Pull-out floor trays in an animal hutch need something to slide on along each side. Depths are from the hutch's front face, heights from the tray's underside.

- Fixes to the flat side of a rail that runs from 30 to 425 mm deep; the posts at its ends are flush with it.
- The same piece must suit two rails: one spans heights -10 to +20 mm, the other -25.6 to +4.4 mm. The second has a groove down to -3.6 mm in its top edge, which nails must miss.
- The tray's side bar is 16 mm wide and starts 3 mm from the rail's face.
- The front frame occupies the first 16 mm of depth.
- Worst load 66 N: a 50 N animal at one side and half of a filled tray.
- A tray pushed back in may arrive 6 mm low and must still enter.
- Damp, with litter dust. 30,000 a year.

One plain strip serves every position. It is spruce, sawn to 16 x 8 mm and 408 mm long, glued and nailed to the rail.

The 16 mm width puts 13 mm under the tray's side bar after the 3 mm play. The 8 mm height lies against both rails and leaves room for nails below the groove. Glue along the rail carries 66 N over about 394 x 6 mm between the eased edges, or 0.03 MPa in shear. The load sits about 9.5 mm out from the rail, and its 630 N mm of tipping pulls at the top of the joint with about 0.27 MPa. Even wet spruce takes about 1.5 MPa across the grain, so the joint holds.

The strip starts 0.5 mm behind the front frame and ends just inside the rail's length. Its front end is cut as a 30° ramp over the full 8 mm height, about 14 mm long, so a tray that comes in 6 mm low rides up onto it. The long edges are eased by 1 mm.

The model, in OpenSCAD:

```openscad
/* Runner. x runs from front to back, with 0 at mid-length, 220.5 mm deep in the hutch; z runs up from the
strip's underside, 8 mm below the tray's. */

$fn = 96;

EASE = 1;
RUNNER_W = 16;
RUNNER_H = 8;
RUNNER_L = 408;
LEAD_IN = 30;

module bar(length, width, height) {
    rotate([90, 0, 90])
        linear_extrude(height = length, center = true)
            translate([0, height / 2])
                offset(r = EASE)
                    square([width - 2 * EASE, height - 2 * EASE], center = true);
}

module lead_in(length, width, height) {
    slope = tan(LEAD_IN);
    rotate([90, 0, 0])
        linear_extrude(height = 2 * width, center = true)
            polygon([
                [-length / 2 - height, -height],
                [-length / 2, 0],
                [-length / 2 + 2 * height / slope, 2 * height],
                [-length / 2 - height, 2 * height],
            ]);
}

difference() {
    bar(RUNNER_L, RUNNER_W, RUNNER_H);
    lead_in(RUNNER_L, RUNNER_W, RUNNER_H);
}
```
